- Carries the two large wheels of a grill cart, which turn freely on it.
- Datum: middle of the cart; y along the axle.
- Two legs of 1.2 mm sheet hold it in 16.3 mm holes, their outer faces at y = ±289 mm.
- Spacers 8 mm long lie between legs and wheels.
- The wheels are bought, with a 16.2 mm bore. Their hubs run from y = 297 to 347 and have a recess 34 mm across and 3 mm deep at the outer end. The tyre's middle is at y = 322.
- Each wheel must stay on, keep about 1 mm of end play, and come off with a spanner.
- 650 N at each wheel on the level; up to twice that on slopes and over door sills.
- Outdoors, washed down.
- 1,200 a year.

The wheel's bore sets the diameter: 16 mm bright bar. The check is whether that is strong enough. The load acts 33.6 mm outside the leg, so the bar sees 650 x 33.6 = 22 Nm and 54 MPa. A jolt that doubles the load still leaves about half of the yield.

The bar is 690 mm long, so each end stands 1 mm beyond the hub's seat. A washer bolted against the end holds the wheel and leaves it that play. The spacers bear on the legs, which keep the axle from wandering sideways.

Both ends are drilled 24 mm deep and tapped M8 for 18 mm. The drilling stops well outside the leg, where bending is greatest.

Stainless 303 resists the weather and cuts cleanly, which suits a part that is only sawn, drilled and tapped.

The part in CadQuery (millimetres):

```python
"""Axle. It lies along z here, which is the brief's y."""

import cadquery as cq

WHEEL_Y = 322
HUB_SEAT = 22
AXLE_D = 16
AXLE_TAP = 18
AXLE_DRILL = 24
AXLE_PLAY = 1
AXLE_Y = WHEEL_Y + HUB_SEAT + AXLE_PLAY


def turned(*profile):
    """A round piece about z, from its (radius, z) corners."""
    return cq.Workplane("XZ").polyline(profile).close().revolve(360, (0, 0), (0, 1))


thread, floor, point = AXLE_Y - AXLE_TAP, AXLE_Y - AXLE_DRILL + 2, AXLE_Y - AXLE_DRILL
half = turned((0, 0), (AXLE_D / 2, 0), (AXLE_D / 2, AXLE_Y), (4, AXLE_Y), (4, thread), (3.4, thread), (3.4, floor), (0, point))

result = half.union(half.mirror("XY"))
```
